Four endless treads move a colon robot by gripping the wet bowel wall. They must be soft on mucosa, and there is no tensioner.

- Each runs round three pulleys in a row, 18.29 mm apart, with rims 3.95 mm in radius and 4 mm wide. The front one drives.
- Rims: 13 grooves, 1.0 mm deep and 1.0 mm wide at the floor, with flanks of 10°. In the middle is a track 1.1 mm wide and 1.1 mm deep, for guidance.
- The slot is 4.5 mm wide, with corners of 1.6 mm radius; the lower slots end 6.1 mm ahead of the front axle. The pulleys can float 0.1 mm sideways in it. Beside the front of the upper treads, gears take the place of one wall: their faces lie in its plane, and float by 0.1 mm too.
- The body's skin is 4.43 mm outward from the axles, and the tread must stand out of it. Inward, a camera begins at 6.0 mm.
- Pull: 0.3 N for each tread, in both directions.
- 40 a year, in fluid and rinse water.

Clear silicone is soft on mucosa and can be cast in a small two-part mould. I leave out a cord and let the teeth cope with the stretch. At about 3 MPa stiffness, 0.3 N on 4 x 1.2 mm stretches the tread by 2.1%. That is about 0.22 mm over the six teeth in the drive pulley, within a groove's 0.29 mm of play. The drag of the cast bends adds to it, so skipping is to be tested.

There are 47 teeth, 0.8 mm high. The loop is cast as it lies, with a straight inner run and an outer run that bows out by 1.3 mm.

The back is 1.2 mm thick, so it stands 0.7 mm out of the skin over the end pulleys. It carries 4,290 pillars, 0.14 mm wide and 0.07 mm high, for grip on the wet wall.

An inner rib, 1.0 mm wide, follows the pulleys' track. Even with their float, the edges keep 0.1 mm from the slot's sides, but only 0.02 mm from the lower slots' front corners, and a gear that floats toward an upper tread can just touch its edge. Rubbing there is to be looked for in the same test.

CAD program (CadQuery, mm):

```python
"""Tread."""

from math import atan2, cos, degrees, pi, radians, sin
import cadquery as cq

PITCH, PULLEY_TEETH, PITCH_LINE = 2.032, 13, 0.254
PULLEY_R = PULLEY_TEETH * PITCH / pi / 2 - PITCH_LINE
SPAN, TREAD_TEETH = 9 * PITCH, 47
TREAD_BACK = 1.2
TREAD_W = 4
TREAD_EDGE_R = 0.2
TREAD_R, NEUTRAL_R = PULLEY_R + TREAD_BACK, PULLEY_R + 0.5  # a tread has no cord, and keeps its length at the neutral line
BOW_ANGLE, CROWN_ANGLE, BOW_EASE = 25, 5, 7  # the shoulders' radius is BOW_EASE more than that round a pulley
CROWN_EASE = BOW_EASE + (SPAN - BOW_EASE * sin(radians(BOW_ANGLE))) / sin(radians(CROWN_ANGLE))
TOOTH_BASE, TOOTH_TIP, TOOTH_H = 1.1, 0.76, 0.8  # deeper and steeper than an MXL tooth, so that a slack tread without a cord stays in mesh
PILLAR_D, PILLAR_H, PILLAR_PITCH, PILLAR_ROWS = 0.14, 0.07, 0.32, 13
PILLAR_ROW_STEP = PILLAR_PITCH * sin(radians(60))
GUIDE_W = 1
GUIDE_TIP = 0.7
GUIDE_H = 0.45


def tread_line(r):
    """The line round a tread that passes its end pulleys at radius r, from the middle of the inner run."""
    bends = [(r, 180 - BOW_ANGLE), (r + BOW_EASE, BOW_ANGLE - CROWN_ANGLE)]
    runs = cq.Workplane("XY").moveTo(0, -r).lineTo(SPAN, -r)
    x, y, heading = SPAN, -r, 0
    for radius, angle in (*bends, (r + CROWN_EASE, 2 * CROWN_ANGLE), *reversed(bends)):
        cx, cy = x - radius * sin(radians(heading)), y + radius * cos(radians(heading))
        middle, end = [
            (cx + radius * sin(radians(a)), cy - radius * cos(radians(a)))
            for a in (heading + angle / 2, heading + angle)
        ]
        runs = runs.threePointArc(middle, end)
        (x, y), heading = end, heading + angle
    return runs.close().val()


def round_tread(r, count, shift=0):
    """Places evenly spaced along that line, each with its y pointing outward."""
    line = tread_line(r)
    shares = [(k + shift) / count for k in range(count)]
    return [
        cq.Location(line.positionAt(share), cq.Vector(0, 0, 1), degrees(atan2(way.y, way.x)) + 180)
        for share in shares
        for way in [line.tangentAt(share)]
    ]


def micropillar():
    return cq.Workplane("XZ").workplane(offset=-PILLAR_H).polygon(6, PILLAR_D).extrude(2 * PILLAR_H)


def pillar_places():
    count = round(tread_line(TREAD_R).Length() / PILLAR_PITCH)
    plain, staggered = round_tread(TREAD_R, count), round_tread(TREAD_R, count, 0.5)
    return [
        cq.Location((0, 0, TREAD_W / 2 + (row - (PILLAR_ROWS - 1) / 2) * PILLAR_ROW_STEP)) * place
        for row in range(PILLAR_ROWS)
        for place in (plain, staggered)[row % 2]
    ]


def tread_inside():
    """The room that a tread goes round, between its teeth and over its guide rib."""
    lands = tread_line(PULLEY_R)
    tooth = (
        cq.Workplane("XY")
        .polyline([(-TOOTH_BASE / 2, 0.1), (-TOOTH_TIP / 2, -TOOTH_H), (TOOTH_TIP / 2, -TOOTH_H), (TOOTH_BASE / 2, 0.1)])
        .close()
        .extrude(TREAD_W)
        .translate((0, PULLEY_R - NEUTRAL_R, 0))
        .val()
    )
    teeth = [tooth.moved(place) for place in round_tread(NEUTRAL_R, TREAD_TEETH)]
    guide = (
        cq.Workplane("YZ", origin=(0, -PULLEY_R, TREAD_W / 2))
        .polyline([(GUIDE_H, -GUIDE_TIP / 2), (GUIDE_H, GUIDE_TIP / 2), (0, GUIDE_W / 2), (0, -GUIDE_W / 2)])
        .close()
        .sweep(lands.moved(cq.Location((0, 0, TREAD_W / 2))), transition="transformed")
    )
    room = cq.Workplane(obj=lands).toPending().extrude(TREAD_W)
    return room.cut(cq.Workplane("XY").newObject(teeth)).cut(guide)


def plain_tread():
    return (
        cq.Workplane(obj=tread_line(TREAD_R))
        .toPending()
        .extrude(TREAD_W)
        .faces("|Z")
        .edges()
        .fillet(TREAD_EDGE_R)
        .cut(tread_inside())
    )


belt, pillar, places = plain_tread(), micropillar().val(), pillar_places()
pillars = cq.Workplane("XY").newObject([pillar.moved(place) for place in places])

result = belt.union(pillars, clean=False)
```
